The base is the standing half of an open drone motor, 40,000 a year. With z from its lower face, it holds two 20 x 37 x 9 mm bearings from z 8 and 28 (the upper on a 1.7 mm spring, with an O-ring round it) and a wound core of 110.6 mm bore at z 12 to 33, with keys 10 wide and 2.5 high at -15, 105 and 225 degrees; it bolts to an arm pad at z 11, 49 to 80 mm across, by M5 screws every 30 degrees, alternately on 68 and 65 mm circles from 0 degrees. Three 6 mm leads lie under coils ending at z 9 and leave at 0 degrees, under a cover with M3 screws at x 49, y ±17.5; a 145 mm rotor turns above z 10.5. It takes 22 N m, 800 N upward, spray and cooling air.

One body must line up both bearings with the core and still breathe. At this volume that is a die casting in A380, with the seats turned in one chucking so that they share an axis.

A step of 33 mm bore between the bearings takes the thrust: 800 N on the 220 mm² ring face is under 4 MPa. The lower seat is a press fit with a groove for retaining compound. The upper one is a sliding fit with an O-ring groove.

Six wells leave ribs between tube and core seat. Three of the ribs run to the keys, where the torque arrives. The floor is 3 mm thick, so twelve bosses lengthen the M5 threads to 11 mm.

The grille has 56 slots between 1.7 mm bars, only 2.5 mm thick so that the leads fit above them. Its rim ends at z 9.5, 1 mm below the rotor. Fourteen blind pockets keep the walls thin. The sector at the exit stays closed, with a ramp on each side for the leads.

CAD program (CadQuery, mm):

```python
"""Base."""

import math
import cadquery as cq

SEGMENTS = 3
SHEET = 0.35
LAYERS = 60
STACK = LAYERS * SHEET
STACK_Z = 12
STACK_TOP = STACK_Z + STACK
CORE_BORE_R = 55.3
KEY_W = 10
KEY_X = 52.8
KEY_FILLET = 0.8
BOND = 0.03
BOND_GAP = 0.05
LEAD_IN = 0.4
BEARING_D = 37
BEARING_W = 9
LOWER_SEAT_D = BEARING_D - 0.02  # N7, with retaining compound, which holds the ring once the warm aluminium has let go
GLUE_GROOVE_W = 3  # BOND_GAP deep, in the middle of that seat
UPPER_SEAT_D = BEARING_D + 0.01  # H6
LOWER_BEARING_Z = 8
UPPER_BEARING_Z = 28
COLLAR_Z = UPPER_BEARING_Z + BEARING_W
TUBE_TOP = COLLAR_Z - 0.5
WAVE_H = 1.7
WAVE_Z = UPPER_BEARING_Z - WAVE_H
O_GROOVE_DEPTH = 1.27
O_GROOVE_W = 2
O_RING_Z = UPPER_BEARING_Z + BEARING_W / 2
DRAFT = 1.5
FLOOR_Z, FLOOR_TOP = 11, 14
FLOOR_R, RECESS_R, FLOOR_FILLET = 44.7, 45.5, 1.2
BOSS_R, BOSS_ROOT_R = 20.7, 22.5
TUBE_R, STEP_D = 21.5, 33
SEAT_WALL = 1.5
STATOR_SEAT_R = CORE_BORE_R - BOND
RING_R = 56.7
BAR_W, BARS = 1.7, 64
BAR_T = 2.5  # the leads lie between the bars and the coils
BAR_END_R, BAR_KNEE_R, BAR_BEVEL = 67.2, 67.3, 4.7
GRILLE_R, GRILLE_BORE_R, GRILLE_RIM_Z, GRILLE_TOP = 72.2, 69.5, 5.5, 9.5
POCKETS, POCKET_IN_R, POCKET_OUT_R, POCKET_DEPTH, POCKET_FILLET = 16, 47.8, 54.2, 10, 1.8
EXIT_ANGLE = 22.5  # half of the closed sector
EXIT_W, EXIT_R = 28, 69.2
RAMP_L, RAMP_LIP = 5.5, 1.1  # the leads ride up a ramp on each side of the exit
RIBS, RIB_W, RIB_ANGLE = 6, 2, -15
KEY_PAD_W, KEY_PAD_T, KEY_PLAY = 15, 2.6, 0.2
WELL_CORNER, WELL_FILLET = 1.6, 0.9
VENT_IN_R, VENT_OUT_R, VENT_ANGLE, VENT_CORNER = 38.3, 45.3, 20, 1.6
MOUNT_R, MOUNT_THREAD = (34, 32.5), 5
MOUNT_BOSS_D, MOUNT_BOSS_TOP = 9.2, 22
HOOD_W = 32
HOOD_WALL = 1.6
HOOD_SCREW_X = 49
HOOD_SCREW_Y = 17.5
HOOD_THREAD = 3
HOOD_TAP_DEPTH, HOOD_DRILL_DEPTH = 7.5, 9.5
ROW_Z = 5.85


def polar(r, angle):
    return r * math.cos(math.radians(angle)), r * math.sin(math.radians(angle))


def lean(height, angle=DRAFT):
    return height * math.tan(math.radians(angle))


def rounded(sketch, corners):
    """The sketch with its corners, given as (x, y, fillet), rounded."""
    for x, y, r in corners:
        sketch = sketch.reset().vertices(cq.selectors.NearestToPointSelector((x, y, 0))).fillet(r)
    return sketch.reset()


def profile(points):
    """A half section on the XZ plane from (radius, height) or (radius, height, fillet)."""
    section = cq.Sketch().polygon([p[:2] for p in (*points, points[0])])
    return cq.Workplane("XZ").placeSketch(rounded(section, [p for p in points if len(p) == 3]))


def recess(r, z, width, depth):
    """A groove in a bore, as points of a half section from the top down."""
    return [(r, z + width / 2), (r + depth, z + width / 2), (r + depth, z - width / 2), (r, z - width / 2)]


def sector(inner, outer, angle, web, corner):
    """A piece of a ring about +x; half a web is taken off each side, or added if it is negative."""
    a, b = (angle / 2 - math.degrees(math.asin(web / 2 / r)) for r in (inner, outer))
    outline = (
        cq.Workplane()
        .moveTo(*polar(inner, -a))
        .lineTo(*polar(outer, -b))
        .threePointArc((outer, 0), polar(outer, b))
        .lineTo(*polar(inner, a))
        .threePointArc((inner, 0), polar(inner, -a))
        .close()
    )
    corners = [polar(inner, -a), polar(outer, -b), polar(outer, b), polar(inner, a)]
    return rounded(cq.Sketch().face(outline.val()), [(*p, corner) for p in corners])


def drafted_sector(height, draft, inner, outer, angle, web, corner):
    """A sector raised from the XY plane, with all its walls leaning inward."""
    inset = lean(height, draft)
    foot = sector(inner, outer, angle, web, corner)
    top = sector(inner + inset, outer - inset, angle, web + 2 * inset, corner - inset)
    return cq.Workplane().placeSketch(foot, top.moved(cq.Location((0, 0, height)))).loft(ruled=True)


def around(tool, count, start, pitch):
    """Copies of a tool, turned about Z."""
    return cq.Workplane().polarArray(0, start, pitch, count, fill=False).eachpoint(lambda loc: tool.val().moved(loc))


MOUNT_HOLES = [polar(MOUNT_R[k % 2], 180 / RIBS * k) for k in range(2 * RIBS)]
HOOD_SCREWS = [(HOOD_SCREW_X, side * HOOD_SCREW_Y) for side in (1, -1)]


def lead_ramps():
    """What is taken off the back of the closed sector, on both sides of the exit."""
    edge, slope = EXIT_W / 2, (BAR_T - RAMP_LIP) / RAMP_L
    return (
        cq.Workplane("YZ")
        .polyline([(edge - 1, RAMP_LIP - slope), (edge + RAMP_L, BAR_T), (edge + RAMP_L + lean(ROW_Z - BAR_T, 30), ROW_Z), (edge - 1 - lean(ROW_Z, 3), ROW_Z)])
        .close()
        .extrude(GRILLE_R)
        .intersect(profile([(RING_R + lean(BAR_T), 0), (EXIT_R - lean(ROW_Z, 3), 0), (EXIT_R, ROW_Z + 1), (RING_R, ROW_Z + 1), (RING_R, BAR_T)]).revolve())
        .mirror("XZ", union=True)
    )


def well_section(tube, inset=0.0):
    """The outline of a well between two ribs, clear of the pad behind a key."""
    inner, outer, web = tube + inset, STATOR_SEAT_R - SEAT_WALL - inset, RIB_W / 2 + inset
    pad_x, pad_y = KEY_X - KEY_PAD_T - inset, KEY_PAD_W / 2 + inset
    pitch = 360 / RIBS
    start = (math.sqrt(inner**2 - web**2), web)
    pad_end = (math.sqrt(outer**2 - pad_y**2), pad_y)
    far_out = polar(outer, pitch - math.degrees(math.asin(web / outer)))
    far_in = polar(inner, pitch - math.degrees(math.asin(web / inner)))
    outline = (
        cq.Workplane()
        .moveTo(*start)
        .lineTo(pad_x, web)
        .lineTo(pad_x, pad_y)
        .lineTo(*pad_end)
        .threePointArc(polar(outer, pitch / 2), far_out)
        .lineTo(*far_in)
        .threePointArc(polar(inner, pitch / 2), start)
        .close()
    )
    corners = [(*p, WELL_CORNER - inset) for p in (start, (pad_x, web), pad_end, far_out, far_in)]
    return rounded(cq.Sketch().face(outline.val()), [*corners, (pad_x, pad_y, WELL_FILLET + inset)])


def base_body():
    """The base without its threads."""
    tube = TUBE_R + lean(TUBE_TOP - STACK_TOP, 3)
    shoulder = RING_R - lean(STACK_Z - BAR_T)
    lower, upper, step, lower_top = LOWER_SEAT_D / 2, UPPER_SEAT_D / 2, STEP_D / 2, LOWER_BEARING_Z + BEARING_W
    bore = [(TUBE_R, TUBE_TOP), (upper + LEAD_IN, TUBE_TOP), (upper, TUBE_TOP - LEAD_IN), *recess(upper, O_RING_Z, O_GROOVE_W, O_GROOVE_DEPTH), (upper, WAVE_Z), (step, WAVE_Z),
            (step, lower_top), (lower, lower_top), *recess(lower, LOWER_BEARING_Z + BEARING_W / 2, GLUE_GROOVE_W, BOND_GAP),
            (lower, LOWER_BEARING_Z + LEAD_IN), (lower + LEAD_IN, LOWER_BEARING_Z)]
    outside = [(shoulder, STACK_Z), (STATOR_SEAT_R, STACK_Z), (STATOR_SEAT_R, STACK_TOP - 2 * LEAD_IN), (STATOR_SEAT_R - LEAD_IN, STACK_TOP)]
    slot_pitch, pocket_pitch = 360 / BARS, 360 / POCKETS
    open_angle = 360 - 2 * EXIT_ANGLE
    rim_foot = GRILLE_R - lean(GRILLE_TOP - GRILLE_RIM_Z, 3)

    slot = drafted_sector(GRILLE_TOP, DRAFT, RING_R - lean(BAR_T), GRILLE_R + 3, slot_pitch, BAR_W, 0.8)
    rim = profile([(GRILLE_BORE_R, GRILLE_RIM_Z), (rim_foot, GRILLE_RIM_Z), (GRILLE_R, GRILLE_TOP),
                   (GRILLE_BORE_R + lean(GRILLE_TOP - GRILLE_RIM_Z, 3), GRILLE_TOP)]).revolve()
    grille = (
        profile([(POCKET_OUT_R, 0), (BAR_END_R, 0), (GRILLE_R - lean(GRILLE_TOP - BAR_BEVEL, 3), BAR_BEVEL), (rim_foot, GRILLE_RIM_Z), (GRILLE_BORE_R, GRILLE_RIM_Z),
                 (BAR_KNEE_R, BAR_T), (POCKET_OUT_R, BAR_T)])
        .revolve()
        .cut(around(slot, round(open_angle / slot_pitch), EXIT_ANGLE + slot_pitch / 2, slot_pitch))
        .union(rim)
    )

    base = (
        profile([*bore, (BOSS_R, LOWER_BEARING_Z), (BOSS_ROOT_R, FLOOR_Z, 1), (FLOOR_R, FLOOR_Z, FLOOR_FILLET), (RECESS_R, 0), (RING_R - 1, 0),
                 (RING_R - 1, BAR_T), (RING_R, BAR_T), *outside, (tube, STACK_TOP)])
        .revolve()
        .union(grille)
    )

    # the bevel is filled to a flat land under the cable cover
    land_top = HOOD_W / 2 + HOOD_WALL
    land_foot = land_top - lean(BAR_BEVEL, 10)
    land = (
        cq.Workplane("YZ", origin=(RING_R, 0, 0))
        .polyline([(-land_foot, 0), (land_foot, 0), (land_top, BAR_BEVEL), (-land_top, BAR_BEVEL)])
        .close()
        .extrude(GRILLE_R - RING_R)
        .intersect(profile([(BAR_END_R - 1, 0), (GRILLE_R - lean(GRILLE_TOP, 3), 0), (GRILLE_R - lean(GRILLE_TOP - BAR_BEVEL, 3), BAR_BEVEL), (EXIT_R + 1, BAR_BEVEL - 1)]).revolve())
    )
    base = base.union(land)

    # six wells leave the ribs that tie the bearing tube to the stator seat, and a pad behind each key
    well_depth = STACK_TOP - FLOOR_TOP
    wells = (
        cq.Workplane("XY", origin=(0, 0, STACK_TOP))
        .placeSketch(well_section(tube), well_section(tube, lean(well_depth)).moved(cq.Location((0, 0, -well_depth))))
        .loft(ruled=True)
        .faces("<Z")
        .edges()
        .fillet(WELL_FILLET)
        .mirror("XZ", union=True)
    )
    key_lean = lean(STACK + 1, 1)
    key_mouth = cq.Sketch().rect(8, KEY_W + 2 * KEY_PLAY + 2 * key_lean).vertices().fillet(KEY_FILLET + lean(STACK, 1)).reset()
    keyway = (
        cq.Workplane("XY", origin=(KEY_X - KEY_PLAY - key_lean + 4, 0, STACK_TOP + 1))
        .placeSketch(key_mouth)
        .extrude(-STACK - 1, taper=1)
    )
    for tool in (wells, keyway):
        base = base.cut(around(tool, SEGMENTS, RIB_ANGLE, 360 / SEGMENTS))

    root = MOUNT_BOSS_D / 2 + lean(MOUNT_BOSS_TOP - FLOOR_TOP, 3)
    boss = profile([(0, FLOOR_TOP - 1), (root + 1, FLOOR_TOP - 1), (root + 1, FLOOR_TOP), (root, FLOOR_TOP, WELL_FILLET),
                    (MOUNT_BOSS_D / 2, MOUNT_BOSS_TOP, 0.5), (0, MOUNT_BOSS_TOP)]).revolve()
    base = base.union(cq.Workplane().pushPoints(MOUNT_HOLES).eachpoint(lambda loc: boss.val().moved(loc)))

    vent = drafted_sector(FLOOR_TOP + 0.5, 1, VENT_IN_R, VENT_OUT_R, VENT_ANGLE, 0, VENT_CORNER)
    base = base.cut(around(vent, RIBS, RIB_ANGLE + 180 / RIBS, 360 / RIBS))
    pocket = (
        drafted_sector(POCKET_DEPTH, 2, POCKET_IN_R, POCKET_OUT_R, pocket_pitch, BAR_W, POCKET_FILLET)
        .faces(">Z")
        .edges()
        .fillet(WELL_FILLET)
    )
    base = base.cut(around(pocket, round(open_angle / pocket_pitch), EXIT_ANGLE + pocket_pitch / 2, pocket_pitch))

    # the leads leave here
    way_out = (
        drafted_sector(POCKET_DEPTH, DRAFT, POCKET_IN_R, EXIT_R, 0, -EXIT_W, POCKET_FILLET)
        .faces(">Z")
        .edges()
        .fillet(WELL_FILLET)
    )
    return base.cut(way_out).cut(lead_ramps())


# twelve M5 to the arm of the drone
base = (
    base_body()
    .copyWorkplane(cq.Workplane(cq.Plane((0, 0, FLOOR_Z), (1, 0, 0), (0, 0, -1))))
    .pushPoints(MOUNT_HOLES)
    .cskHole(MOUNT_THREAD, MOUNT_THREAD + 2 * LEAD_IN, 90, depth=MOUNT_BOSS_TOP - FLOOR_Z + 1)
)

result = (
    base
    .cut(cq.Workplane().pushPoints(HOOD_SCREWS).circle(HOOD_THREAD / 2).extrude(HOOD_TAP_DEPTH))
    .cut(cq.Workplane().pushPoints(HOOD_SCREWS).circle((HOOD_THREAD - 0.5) / 2).extrude(HOOD_DRILL_DEPTH))
)
```
